A vacuum robot's brush housing floats, but the dust box above it needs a still face to seal on; this part provides it. From the floor midway between the wheels (x rearward, z up, mm), it stands on two posts at (-6, ±38), z 21. It holds a bellows' upper end in the plane x + z = 22.6, with an opening 16.5 along the slope by 49 wide, centred at x -22.2. The box's face lies in x + z = 27.7, in a recess 70 wide, and a 3 mm foam ring between them is squeezed to 2 mm. Beside the recess the box reaches down to x + z = 22. The brush housing, a tunnel of radius 23.4 about x -44, z 20 with a spout 56 wide, rises by up to 4.5 degrees about x -92, z 16. Foam and bellows press with about 10 N, in dusty air. 500,000 a year.

The part is a sloping plate on two legs. The planes of bellows and box leave 3.6 mm between them. The foam needs 2 mm of that, so the plate is 1.6 mm thick.

Its window is 11.6 mm long in plan, which on the 45 degree slope matches the bellows' 16.5 mm. Cheeks 2 mm thick carry the plate at both sides. They stand 62 mm apart, so the 56 mm spout moves between them with 3 mm to spare on each side. Outside they measure 66 mm and clear the box's recess by 2 mm. In front they are cut away along a slope, because the brush housing rises there.

Each cheek ends in a flat foot, 3 mm thick, with one screw. Bellows and foam can both be glued to ABS. Their push of 10 N passes 29 mm from the screws and twists each foot by about 145 N mm. In feet as thin as the plate, 1.6 mm, that would be about 21 MPa, and the plate would give by about 1 mm, as much as the foam is squeezed; feet of 3 mm cut this to about 7 MPa and 0.2 mm. The screws are 2.2 x 9.5; they reach 6.5 mm into the posts, and their heads clear the box by 0.6 mm. The mould's core rises between the cheeks, so no slide is needed.

CAD program (build123d, mm):

```python
"""Inlet frame. Stands on the chassis and holds the bellows' upper end, so that the seal under the box lies still while the roller floats"""

from math import sqrt
from build123d import *

DRAFT = 1
RIB_DRAFT = 0.6
SEAL_GAP = 2
CLEAR_S = 2.5
MOUTH_PLANE, MOUTH_X, MOUTH_W = 10, (-34, -23), 48     # the mouth lies in the plane x + z = 10
BELLOWS_H = 8.9
INLET_FRAME_T = 1.6
INLET_FOOT_T = 3                                # feet of 1.6 would twist, and let the plate give by 1 mm
INLET_FRAME_Z = 21
INLET_SCREWS = [(-6, 38), (-6, -38)]
INLET_PLANES = [MOUTH_PLANE + h * sqrt(2) for h in (BELLOWS_H, BELLOWS_H + INLET_FRAME_T, BELLOWS_H + INLET_FRAME_T + SEAL_GAP)]     # the inlet frame's two faces, and the box's
INLET_RECESS = (-35, 35)
ADD, CUT, KEEP = Mode.ADD, Mode.SUBTRACT, Mode.INTERSECT
SIDE = Plane.XZ                                 # sketches in x and z, pulled toward the left


def poly(points, r=0):
    """A polygon; a third number rounds that corner, r all the others."""
    face = Face(Wire.make_polygon([p[:2] for p in points]))
    for p in points:
        if radius := p[2] if len(p) > 2 else r:
            face = face.fillet_2d(radius, [face.vertices().sort_by_distance((*p[:2], 0))[0]])
    return face


def rect(x0, x1, y0, y1, r=0):
    (x0, x1), (y0, y1) = sorted((x0, x1)), sorted((y0, y1))
    return poly([(x0, y0), (x1, y0), (x1, y1), (x0, y1)], r)


def pad(at, length, width, angle=0, r=0):
    return rect(-length / 2, length / 2, -width / 2, width / 2, r).moved(Location(at, angle))


def disc(at, d):
    return Face(Wire.make_circle(d / 2, Plane((*at, 0))))


def discs(spots, d):
    return [disc(at, d) for at in spots]


def prisms(sketches, z0, z1, draft=DRAFT, on=Plane.XY):
    """Each sketch extruded from z0 to z1, narrowing by the draft (widening, if that is negative)."""
    way, out = (0, 0, 1 if z1 > z0 else -1), []
    for sketch in sketches if isinstance(sketches, list) else [sketches]:
        solid = extrude(sketch.moved(Pos(0, 0, z0)), abs(z1 - z0), way, mode=Mode.PRIVATE).solid()
        if draft:
            solid = solid.draft([f for f in solid.faces() if abs(f.normal_at().Z) < 0.5], Plane((0, 0, z0), z_dir=way), draft)
        out.append(solid.moved(on.location))
    return out


def pull(sketches, z0, z1, draft=DRAFT, mode=ADD, on=Plane.XY):
    add(prisms(sketches, z0, z1, draft, on), mode=mode)


def bore(spots, d, z0, z1, on=Plane.XY):
    pull(discs(spots, d), z0, z1, 0, CUT, on)


def across(sketches, y0, y1, draft=0):
    """Sketches in x and z, extruded from y0 to y1."""
    return prisms(sketches, -y0, -y1, draft, SIDE)


MOUTH_MID = sum(MOUTH_X) / 2


def under_slope(plane):
    """All that lies below the plane x + z = plane."""
    return across(poly([(plane - 90, 90), (plane - 90, 0), (plane, 0)]), -120, 120)


def inlet_frame_outline():
    return prisms(rect(INLET_RECESS[0] + 2, INLET_SCREWS[0][0] + 3, 2 - INLET_RECESS[1], INLET_RECESS[1] - 2), INLET_FRAME_Z, 62, RIB_DRAFT)


def under_cheeks(heel=0):
    """The inlet frame's cheeks are cut away in front, over the roller frame."""
    front = INLET_RECESS[0] + 2
    return across(poly([(front, INLET_PLANES[0] - front - 2.5), (front - heel, INLET_FRAME_Z), (INLET_SCREWS[0][0] - 6, INLET_FRAME_Z)]), -60, 60)


(x, y), half, z = INLET_SCREWS[0], INLET_RECESS[1] - 4, INLET_FRAME_Z
middle = MOUTH_MID + BELLOWS_H / sqrt(2)
with BuildPart() as room:
    pull(rect(-60, 20, -half, half), z, 62, RIB_DRAFT)
    add(under_slope(INLET_PLANES[0]), mode=KEEP)
with BuildPart() as part:
    add(inlet_frame_outline())
    add(under_slope(INLET_PLANES[1]), mode=KEEP)
    add([room.part, *under_cheeks()], mode=CUT)
    pull([rect(x - 6, x + 3, s * (half + 0.5), s * (y + 3.5)) for s in (1, -1)], z, z + INLET_FOOT_T, 0)
    pull(pad((middle, 0), 11.6, MOUTH_W + 1, r=2), z, 62, 0, CUT)
    bore(INLET_SCREWS, CLEAR_S, z, z + INLET_FOOT_T)                            # for 2.2 x 9.5 screws

result = part.part
```
